- In a battery cabinet, three M10 cable terminals each lie in a walled well of one moulded guard. This part closes one well, so that an installer can open one terminal while the others stay covered.
- Datum: the terminal's axis, on the guard's flat front; y is up.
- The well is 31 mm wide. It ends in a half circle below the axis and runs out through the guard's top edge, at y = 37.7.
- M4 threads in the guard at x = ±20.5, y = 12.
- The bolt's head is 7.6 mm behind the front; the cable lug's sleeved barrel is only 0.7 mm behind it.
- Two of the wells are 55 mm apart, so each cover has 27.5 mm to either side.
- A 12 mm test finger pushed with 10 N must reach no live metal (up to 57.6 V). The bolt should be visible.
- Dry, 0 to 40 °C; 30,000 a year.

One cover per well is what lets the installer expose a single terminal. Each is a flat piece of clear polycarbonate, V0 grade, die-cut from 1.5 mm sheet, so the bolt can be checked through it.

The width is 52 mm. It must reach past the screws at ±20.5 mm, and two covers on wells 55 mm apart still keep 3 mm between them. Upward it goes to y = 37, just short of the guard's top edge, so the well is closed in front over almost its full height. Downward it ends at y = -22, which overlaps the well's round end by 6.6 mm.

The lug is close behind, so the sheet must hardly bend. Its barrel lies behind the cover's free top edge, from y = 25 up, where only a strip about 15 mm wide carries the finger's push. Over the 31 mm well, with a modulus of 2,300 MPa, it gives 10 x 31³ / (48 x 2,300 x 4.2) = 0.64 mm, against 0.7 mm of room. That is a rough sum with little to spare, and a push right on the edge may bring the sheet against the barrel. It then rests on the barrel's insulating sleeve, and the finger still reaches no live metal.

The two holes are 4.5 mm for M4 screws, and the corners have a 3 mm radius.

The model, in OpenSCAD:

```openscad
// Well cover.

$fn = 96;

CUT_R = 3;
SHIELD_T = 1.5;
WELL_SCREW = [20.5, 12];
WELL_COVER = [52, -22, 37];  // width, foot, top
CLEAR_M4 = 4.5;

eps = 0.01;

// A rectangle between its edges.
module patch(u0, u1, v0, v1) {
    translate([u0, v0])
        square([u1 - u0, v1 - v0]);
}

module holes(points, d) {
    for (p = points)
        translate([p[0], p[1], -eps])
            cylinder(d = d, h = SHIELD_T + 2 * eps);
}

module shield(left, right, foot, top, screws) {
    difference() {
        linear_extrude(SHIELD_T)
            offset(r = CUT_R)
                offset(delta = -CUT_R)
                    patch(left, right, foot, top);
        holes(screws, CLEAR_M4);
    }
}

function well_screws(x) =
    [for (s = [-1, 1]) [x + s * WELL_SCREW[0], WELL_SCREW[1]]];

width = WELL_COVER[0];
foot = WELL_COVER[1];
top = WELL_COVER[2];

shield(-width / 2, width / 2, foot, top, well_screws(0));
```
